Design the sliding side door of a balance's draft shield. It must be clear, must not gather static, and must move with under 3 N.

Measure heights from the floor of its track and lengths rearward from the rear face of the front post. The track is 3.6 mm wide and 5 mm deep, and runs from -3.5 to 192. Between 15 and 123 its outer wall is cut down to 0.5 mm. Above, a groove that narrows to the same width begins at height 221 and has low-friction tape in its roof, at 225.25. The front post has a slot 4.2 mm wide and 4.5 mm deep for the leading edge. The rear post stands just inside the door from 150 to 165.

A knob is clamped on at length 16, height 74, between two discs of 18 mm with 5.6 mm spigots. The inner disc stops against the rear post after 125 mm of travel. The door is then past its support and leans on the roof.

Wiped with ethanol. 6,000 a year, two per balance.

Acrylic would be lighter, but it scratches, crazes with ethanol and holds a charge close to the sample. I use 3 mm float glass, cut, ground at the edges and drilled. It leaves at least 0.3 mm on each side in the grooves.

The pane is 168.5 mm long. Shut, it enters the front post's slot by 3.5 mm and reaches the rear post's far side, so a 15 mm overlap closes the chamber without a seal. Its height of 224.5 mm leaves 0.75 mm under the tape. It still stands 3.5 mm inside the upper groove, and cannot be lifted out of a track 5 mm deep at both ends.

It weighs 168.5 x 224.5 x 3 mm at 2.5 g/cm³, or 284 g. With friction of 0.35 that means about 1 N to slide. The last of the opening takes more: the pane's middle ends 14 mm past the track, and the push on the knob, 74 mm up, tips it further. The tape, with friction of 0.1, then bears about 1.9 N, and the push is 0.35 x (2.8 + 1.9) + 0.1 x 1.9, or about 1.8 N. That is still under 3 N.

The knob's hole is 6 mm, which gives the spigots 0.2 mm all round. At 19.5 mm from the front edge it leaves 16.5 mm of glass, well over two thicknesses. Corners are rounded to 1 mm.

CAD program (build123d, mm):

```python
"""Side door. It is drawn flat about its middle, with x rearward and y up.
The figures below are in the balance's own axes: the track's floor is at z = 85, the front post's rear face at y = -38."""

from build123d import *

DECK_Z = 90
GLASS = 3
KNOB_HOLE = 6
HEAD_ROOM = 0.75
DOOR_Y = (-41.5, 127)
TRACK_Z = 85
PANES = {"front": (-50.5, 149), "rear": (123, 143)}  # y, width
GROOVE_TOP = 310.5
GLIDE = (3, 40, 0.25)
LID_W = 153
LID_Y = (-44, 130)
KNOB_Y, KNOB_Z, LID_KNOB_Y = -22, 159, -26
FLOOR_T = 1
FLOOR_Z = DECK_Z - FLOOR_T


def plate(size, thickness, radius, holes=(), d=3.2):
    with BuildPart() as piece:
        with BuildSketch():
            RectangleRounded(*size, radius)
            if holes:
                with Locations(*holes):
                    Circle(d / 2, mode=Mode.SUBTRACT)
        extrude(amount=thickness)
    return piece.part


PANE_H, DOOR_H = GROOVE_TOP - HEAD_ROOM - FLOOR_Z, GROOVE_TOP - GLIDE[2] - HEAD_ROOM - TRACK_Z
GLASSES = {  # size, and the knob's hole from the middle
    "front": ((PANES["front"][1], PANE_H), []),
    "rear": ((PANES["rear"][1], PANE_H), []),
    "door": ((DOOR_Y[1] - DOOR_Y[0], DOOR_H), [(KNOB_Y - sum(DOOR_Y) / 2, KNOB_Z - TRACK_Z - DOOR_H / 2)]),
    "lid": ((LID_W, LID_Y[1] - LID_Y[0]), [(0, LID_KNOB_Y - sum(LID_Y) / 2)]),
}
GLASS_R = 1
name = "door"

result = plate(GLASSES[name][0], GLASS, GLASS_R, GLASSES[name][1], KNOB_HOLE)
```
